A laser ranger scans 60 degrees each way on top of a drone. Please design the floor of its turning head, including what it turns on.

Datum: the scan axis, with z = 0 at the floor's underside and y toward the ranger's view.
- Fixed bush: bore 8.2 mm, from z = -0.5 to -5.6, with a flat top face.
- Gear: z = -5.9 to -8.9. Its bore has a 4.03 mm radius and a flat 3.43 mm from the axis. A push-on clip for an 8 mm shaft, 0.3 mm thick, goes below it.
- Hood: 24.6 mm wide inside, from y = -15.8 to 10. Its screw bosses end at z = 2.8, at (±8.6, -11).
- Ranger: underside at z = 1.2. Its ears have 1.9 mm holes at (±7, 0.2) and rest at z = 5.4.

The ranger's cord must leave down the axis with its 5 × 2.2 mm plug on. Peak torque is 0.048 N m. Quantity 20,000 a year.

The cord settles the shape. It leaves along the axis, so the floor turns on a hollow neck, moulded in one piece with it in ABS.

The neck is about 8 mm across, with some 0.1 mm of clearance all round in the bush. A 10.4 mm collar rides on the bush's top face. The bore is an oval of 5.8 × 4.4 mm, which passes the plug. Its narrow direction points at the drive flat, so about 1.1 mm of wall remains there and 1.0 mm at the oval's ends. A round 5.8 mm bore would leave under 0.5 mm behind the flat.

Below the bush the neck steps to a D section that the gear drives. It runs 1.4 mm past the gear, where the clip bites, and its end is chamfered.

The floor is 1.2 mm thick. Two cups rise to z = 2.8 to meet the hood's bosses and sink the screw heads. Two 3.8 mm posts carry the ranger's ears.

The part in build123d (millimetres):

```python
"""Sensor base. Floor of the head with the hollow neck that it turns on."""

import math
from build123d import *

THIN = 1.2  # thickness of the floor and of the hood's wall
DRAFT = 1.0
RIB_DRAFT = 0.6
PILOT_D, PASS_D, BOSS_D = 1.35, 1.9, 3.8
PILOT_DEPTH = 4.6
WELL_D = 3.8  # room for a screw's head and the driver
CUP_D, CUP_H = 5.9, 2.8
PLUG_HOLE = 5.8  # passes a JST SH plug of four pins
HEAD = (27, 34, 18)
HEAD_Z = 107.5
WINDOW_L = 7
PEDESTAL_Z = (92.5, 105, 107)
NECK_D = 8
NECK_BORE = (PLUG_HOLE, 4.4)
NECK_FLAT = 3.4
NECK_END = 1.4
GEAR_Z = 98.6
GEAR_H = 3
HOOD_SCREW = (8.6, -11)
RANGER_SCREW = (7, 0.2, 5.4)
CUT = Mode.SUBTRACT


def slope(degrees):
    return math.tan(math.radians(degrees))


def both(*solids):
    """Solids of the right side with their twins on the left."""
    return [*solids, *(s.mirror(Plane.YZ) for s in solids)]


def rectangle(x0, y0, x1, y1, r=0):
    return [(x0, y0, r), (x1, y0, r), (x1, y1, r), (x0, y1, r)]


def inset(corners, by):
    """An outline of corners (x, y, radius) moved inward."""
    points = [Vector(x, y) for x, y, _ in corners]
    hand = math.copysign(1, sum(a.cross(b).Z for a, b in zip(points, points[1:] + points[:1])))
    moved = []
    for k, (p, (_, _, r)) in enumerate(zip(points, corners)):
        a, b = (p - points[k - 1]).normalized(), (points[(k + 1) % len(points)] - p).normalized()
        q = p + Vector(-(a + b).Y, (a + b).X) * (hand * by / (1 + a.dot(b)))
        moved.append((q.X, q.Y, r and max(r - by * math.copysign(1, hand * a.cross(b).Z), 0.2)))
    return moved


def outline(corners, plane=Plane.XY):
    """A closed wire of lines and corner arcs."""
    points, turns = [Vector(x, y) for x, y, _ in corners], []
    for k, (p, (_, _, r)) in enumerate(zip(points, corners)):
        a, b = (points[k - 1] - p).normalized(), (points[(k + 1) % len(points)] - p).normalized()
        half = math.acos(a.dot(b)) / 2
        turns.append([p + a * (r / math.tan(half)), p + (a + b).normalized() * (r / math.sin(half) - r), p + b * (r / math.tan(half))] if r else [p])
    edges = []
    for turn, following in zip(turns, turns[1:] + turns[:1]):
        edges += [Edge.make_three_point_arc(*turn)] if len(turn) == 3 else []
        edges.append(Edge.make_line(turn[-1], following[0]))
    return plane.location * Wire(edges)


def profile(corners, plane=Plane.XY):
    return Face(outline(corners, plane))


def slab(corners, start, end, plane=Plane.XY):
    """An outline drawn straight along its plane's normal."""
    return Solid.extrude(profile(corners, plane.offset(start)), plane.z_dir * (end - start))


def drafted(corners, root, tip, draft=DRAFT, edge=0, plane=Plane.XY):
    """An outline at height root that narrows toward tip, where its edge may be rounded."""
    solid = Solid.make_loft([outline(corners, plane.offset(root)), outline(inset(corners, abs(tip - root) * slope(draft)), plane.offset(tip))], ruled=True)
    return solid.fillet(edge, solid.faces().sort_by(Axis(plane.origin, plane.z_dir * (tip - root)))[-1].edges()) if edge else solid


def peg(x, y, root, tip, d, draft=RIB_DRAFT, plane=Plane.XY):
    """A boss, or a core pin, of diameter d at its tip."""
    base = Plane(plane.from_local_coords((x, y, root)), x_dir=plane.x_dir, z_dir=plane.z_dir * (tip - root))
    height = abs(tip - root)
    return Solid.make_cone(d / 2 + height * slope(draft), d / 2, height, base) if draft else Solid.make_cylinder(d / 2, height, base)


def rod(x, y, start, end, d, plane=Plane.XY):
    return peg(x, y, start, end, d, 0, plane)


def pilot(x, y, mouth, way, depth=PILOT_DEPTH, d=PILOT_D):
    """The cored hole for a thread-forming screw."""
    return rod(x, y, mouth, mouth + way * depth, d)


HOOD_Y = (-HEAD[1] / 2, HEAD[1] / 2 - WINDOW_L)


def neck_section(grow=0.0):
    """The neck's end, with the flat that drives it."""
    with BuildSketch() as section:
        Circle(NECK_D / 2 + grow)
        with Locations((0, NECK_FLAT + grow)):
            Rectangle(NECK_D, 2, align=(Align.CENTER, Align.MIN), mode=CUT)
    return section.sketch


def neck_bore(by=0.0):
    x, y = (size / 2 + 0.1 + by for size in NECK_BORE)
    return drafted(rectangle(-x, -y, x, y, y - 0.1), THIN + 0.1, GEAR_Z - HEAD_Z - NECK_END - 0.1 + by, 0.5)


def base_cups(by=0.0):
    return both(rod(*HOOD_SCREW, 0.5 - by, CUP_H - by, CUP_D - 2 * by))


half, shoulder, (x, y, z) = HEAD[0] / 2 - THIN - 0.12, GEAR_Z + GEAR_H - HEAD_Z, RANGER_SCREW
with BuildPart() as base:
    add(slab(rectangle(-half, HOOD_Y[0] + THIN + 0.2, half, HOOD_Y[1] - 0.05, 0.5), 0, THIN))
    add([rod(0, 0, 0, PEDESTAL_Z[2] - HEAD_Z + 0.02, NECK_D + 2.4), peg(0, 0, 0, shoulder, NECK_D - 0.06, 0.7), *base_cups(), *both(peg(x, y, 0.5, z, BOSS_D))])
    extrude(neck_section(-0.03).moved(Pos(0, 0, shoulder)), -GEAR_H - NECK_END, taper=0.5)
    chamfer(base.faces().sort_by(Axis.Z)[0].edges(), 0.4)
    add([neck_bore(), *both(rod(*HOOD_SCREW, 0, CUP_H - THIN, WELL_D), rod(*HOOD_SCREW, 0, CUP_H, PASS_D), pilot(x, y, z, -1))], mode=CUT)

result = base.part
```
